Background: a pan and tilt camera stands on a short mast beside the rear frame of a tracked robot. This bracket holds the mast on one of the frame's uprights.

Requirements, from the mast's axis and the level of its shoulder:
- The mast is 46 mm in diameter below the shoulder and 62 mm above it. It drops in from above and hangs on the shoulder.
- The upright is a plain 12 mm aluminium rod, parallel to the mast, 55 mm inboard and 25 mm rearward.
- A frame plate crosses the upright 19 mm above the shoulder's level.
- Mast and camera weigh under 2 kg together. The picture must not shake or swing round on rough ground.
- Height on the upright and the mast's heading are set at assembly, with hex keys.
- Rain and washing.
- 60 a year.

The camera hangs 60 mm off a thin rod, so the bracket's main task is not to tilt or turn on it. A long grip does that: the bore on the upright runs 46 mm, and two M6 screws, 15 mm apart, press on the rod from the front. The weight's moment is at most 2 × 9.81 × 0.06 = 1.2 N·m.

The mast needs less, since its shoulder rests on the bracket. The arm round it is only 16 mm thick, with a 46.1 mm bore and a 62 mm round outside that backs the whole shoulder. One M6 set screw fixes the heading.

Below the arm only a 28 mm square foot continues down the upright, which saves weight and leaves the mast's lower end free.

The bracket is milled from one block of 6061-T6. Both bores are made from above in one set-up, so the mast stands parallel to the frame.

The part in CadQuery (millimetres):

```python
"""Mast bracket."""

import math
import cadquery as cq

FRAME_X = 110
FRAME_Y = (530, 620)
FRAME_D = 12
MAST_AT = (165, 505, 390)
MAST_D = 46
MAST_HEAD_D = 62
SCREW_D = 6


def polar(r, angle, centre=(0, 0)):
    return centre[0] + r * math.cos(math.radians(angle)), centre[1] + r * math.sin(math.radians(angle))


def leaves(a, b):
    """The angle at which a band round the wheels (u, v, r), anticlockwise, leaves a for b."""
    return math.degrees(math.atan2(b[1] - a[1], b[0] - a[0]) - math.acos((a[2] - b[2]) / math.dist(a[:2], b[:2])))


post = (FRAME_X - MAST_AT[0], FRAME_Y[0] - MAST_AT[1])
head = (0, 0, MAST_HEAD_D / 2)
right, back, front = [(post[0] + u, post[1] + v, 4) for u, v in ((10, 10), (-10, 10), (-10, -10))]
meet, leave = leaves(front, head), leaves(head, right)

# The band round the mast's head and the post
bracket = (
    cq.Workplane("XY")
    .moveTo(*polar(head[2], meet))
    .threePointArc(polar(head[2], (meet + leave) / 2), polar(head[2], leave))
    .lineTo(*polar(4, leave, right))
    .threePointArc(polar(4, (leave + 90) / 2, right), polar(4, 90, right))
    .lineTo(*polar(4, 90, back))
    .threePointArc(polar(4, 135, back), polar(4, 180, back))
    .lineTo(*polar(4, 180, front))
    .threePointArc(polar(4, (180 + meet + 360) / 2, front), polar(4, meet, front))
    .close()
    .extrude(-16)
)

# The sleeve on the post
sleeve = (
    cq.Workplane("XY", origin=(*post, -46))
    .rect(28, 28)
    .extrude(30)
    .edges("|Z")
    .fillet(4)
)
bracket = bracket.union(sleeve)

# Bores for the mast and the post, with a lead at the top
bracket = (
    bracket.faces(">Z").workplane(origin=(0, 0, 0))
    .hole(MAST_D + 0.1)
    .faces(">Z").workplane(origin=(*post, 0))
    .hole(FRAME_D + 0.1)
    .faces(">Z").edges().filter(lambda e: e.IsClosed())
    .chamfer(0.5)
)

# Threads at their major diameter
bracket_screws = (
    cq.Workplane("XZ", origin=(0, post[1] - FRAME_D / 2 - 10, 0))
    .pushPoints([(post[0], -39), (post[0], -24)])
    .circle(SCREW_D / 2)
    .extrude(-12)
)
mast_screw = (
    cq.Workplane("XZ", origin=(0, MAST_HEAD_D / 2 + 4, 0))
    .center(0, -8)
    .circle(SCREW_D / 2)
    .extrude(14)
)

result = bracket.cut(bracket_screws).cut(mast_screw)
```
